Design the cover that closes the adjusting end of a worm drive; it keeps oil in and coolant jets out to IP65, and comes off whenever the fitter resets the worm. All depths are from the housing's side face. The opening is a 94.4 mm recess 4.7 mm deep, then a 70 H8 bore, its mouth chamfered 0.8 mm, with four blind M4 threads on an 82 mm circle at 0°, 90°, 180° and 270°. Inside, the worm's shaft turns at up to 2,670 rpm: its end is 8 mm deep, with a 28 mm nut from 9 to 19 mm. Screw heads on a 60 mm circle rise to 14 mm deep. Nothing may stand proud of the side face. We build 1,000 a year.

Everything here is round, so it is turned from C45 and blackened against the coolant.

The flange is 94 mm across and 4.5 mm thick, which leaves it 0.2 mm below the side face; countersunk M4 screws keep the heads flush. A 69.9 mm spigot carries an O-ring of 2.5 mm cord in a groove 3.2 mm wide with a 66 mm floor. The seal is radial, so it does not depend on how hard the screws are pulled, and the screws lie outside it.

The spigot ends 11.2 mm deep, 2.8 mm short of the screw heads. That is past the shaft's end, so it is hollowed to 40 mm, which leaves 6 mm round the nut and 3.3 mm beyond the shaft.

An O-ring spigot sticks. Two threaded M4 holes on the 82 mm circle let the fitter jack the cover off against the recess floor.

The model, in FreeCAD:

```python
"""Worm cover. z runs inward from its outer face, which lies 0.2 mm below the housing's side face."""

import FreeCAD as App
import Part
from FreeCAD import Vector
from math import cos, radians, sin

M4_D = 4
M4_CLEAR = 4.5
SINK = 2.24  # head of an ISO 10642 screw, in diameters


def polar(r, angle):
    return r * cos(radians(angle)), r * sin(radians(angle))


def circle(d, count, start=0):
    return [polar(d / 2, start + 360 * k / count) for k in range(count)]


RUNNING = 0.1
LEAD_IN = 0.8
GROOVE_W = 3.2
STATIC = 2
LID_D = 94
LID_T = 4.5
LID_SPIGOT_D = 70
LID_L = 11
LID_HOLLOW = 40
LID_GROOVE = 6
LID_SCREWS = circle(82, 4)
LID_THROUGH = circle(82, 2, 45)


def rod(d, z0, z1, at=(0, 0)):
    return Part.makeCylinder(d / 2, z1 - z0, Vector(*at, z0))


def washer(inner, outer, z, thick):
    return rod(outer, z, z + thick).cut(rod(inner, z, z + thick))


spigot = rod(LID_SPIGOT_D - RUNNING, 0, LID_L)
rim = [e for e in spigot.Edges if abs(e.CenterOfMass.z - LID_L) < 0.01]
spigot = spigot.makeChamfer(LEAD_IN, rim)

cover = rod(LID_D, 0, LID_T).fuse(spigot).removeSplitter()
cover = cover.cut(rod(LID_HOLLOW, LID_T, LID_L))
cover = cover.cut(washer(LID_SPIGOT_D - 2 * STATIC, LID_SPIGOT_D, LID_GROOVE, GROOVE_W))

for at in LID_SCREWS:
    cover = cover.cut(rod(M4_CLEAR, 0, LID_T, at))
    cover = cover.cut(Part.makeCone(SINK * M4_D / 2, 0, SINK * M4_D / 2, Vector(*at, 0)))
for at in LID_THROUGH:
    cover = cover.cut(rod(M4_D, 0, LID_T, at))

result = cover.removeSplitter()
Part.show(result)
```
